Each of a submersible's two steel keels ends astern as an open square tube, 100 mm outside and 80 mm inside, with outer corners rounded to 15 mm. Please design the piece that closes it. Measure from the keel's axis. Behind your piece stands an upright steel post, 20 mm thick, with its middle 35 mm inboard of the axis; it covers the keel's full height. Knocks on the stern come through the post as 10 kN, pushing or pulling along the keel. The keel floods on each dive to 200 m and must empty by itself when the boat is hoisted. One shape should serve both sides. We need eight a year.

The piece has to pass the post's force into the tube and let water out. I cut it by laser from 15 mm S355 plate, which welds to both neighbours. It is 112 mm square, so it stands out 6 mm beyond each side of the tube, and over 10 mm at the corners. On this ledge a 5 mm fillet runs all round the tube. Its throat is 3.5 mm, and a fillet that carries load needs at least 3 mm. A 96 mm cap, set within the tube's outline, would leave a step of 2 mm and a throat of only 1.4 mm.

When the post pulls, the weld holds the plate at the tube's inboard face, 15 mm from the post's middle. The plate there sees 10,000 x 15 / (112 x 15² / 6) = 36 MPa, which is light. The post's inboard face stands 11 mm from the cap's edge, so a plain 5 mm fillet fits on both sides of the post. On a 96 mm cap it would stand only 3 mm from the edge, and a fillet there would have a throat of 2.1 mm, again too little.

A 20 mm drain hole sits 25 mm below the axis. Its lower edge is 5 mm above the tube's floor, so little water stays behind, and it clears the post by 15 mm. The hole is on the upright centre line, so the same cap fits port and starboard.

The model, in CadQuery:

```python
"""Keel cap."""

import cadquery as cq

KEEL_W = 100
CORNER_T = 15
CAP_LEDGE = 6                                        # stands out beyond the tube, and bears a 5 mm fillet all round it

CAP_W = KEEL_W + 2 * CAP_LEDGE

result = (
    cq.Workplane("XY")
    .box(CAP_W, CAP_W, CORNER_T)
    .edges("|Z")
    .fillet(10)
    .cut(cq.Workplane("XY").center(0, -25).circle(20 / 2).extrude(CORNER_T, both=True))
)
```
